Where a patrol robot's plastic hood is screwed down behind the mast, its underside lies 10 mm above the mast's aluminium foot plate, and that gap needs a solid support. Two M5 screws come from above, 18 mm to each side of the middle, and thread into the foot. Measured from the line of the screws, the welded mast ends 23 mm ahead and the foot plate ends 13 mm behind. A soft foam collar, bonded on the foot round the mast, ends 13 mm ahead of the same line. Bolt heads of 13 mm stand 55 mm to each side. The hood is taken off for service, and the support must stay in place then. One is fitted to each robot, 60 a year.

Without support the screws would pull the hood down and crack it. I fill the gap with one block under both screws, cut by laser from 10 mm 5052 plate, so the plate's thickness sets the height and no face is machined.

It measures 58 x 25 mm. The 25 mm keep it on the foot plate and 0.5 mm clear of the foam collar, and leave about 10 mm to the mast for the weld. The 58 mm leave 7.7 mm of metal outside each hole and stay well clear of the bolt heads. The holes are 6.6 mm for M5 screws, so a small error in bonding does not block them. Two loose bushes would drop out of reach each time the hood comes off, so the block is glued to the foot. The corners are rounded to 4 mm.

The model, in OpenSCAD:

```openscad
// Hood spacer. Bonded on the mast's foot, under the hood's rear screws.

$fn = 96;

HOOD_SCREW_X = 18;
HOOD_SEAT_W = 25;
MAST_PLATE_T = 10;
CLEAR_6 = 6.6;
SIDES = [1, -1];
eps = 0.01;

height = MAST_PLATE_T;
radius = 4;

// A slab standing on XY, with rounded corners.
module rounded_box(size, radius) {
    linear_extrude(size[2])
        offset(r = radius)
            square([size[0] - 2 * radius, size[1] - 2 * radius], center = true);
}

difference() {
    rounded_box([2 * HOOD_SCREW_X + 22, HOOD_SEAT_W, height], radius);
    for (side = SIDES)
        translate([side * HOOD_SCREW_X, 0, -eps])
            cylinder(d = CLEAR_6, h = height + 2 * eps);
}
```
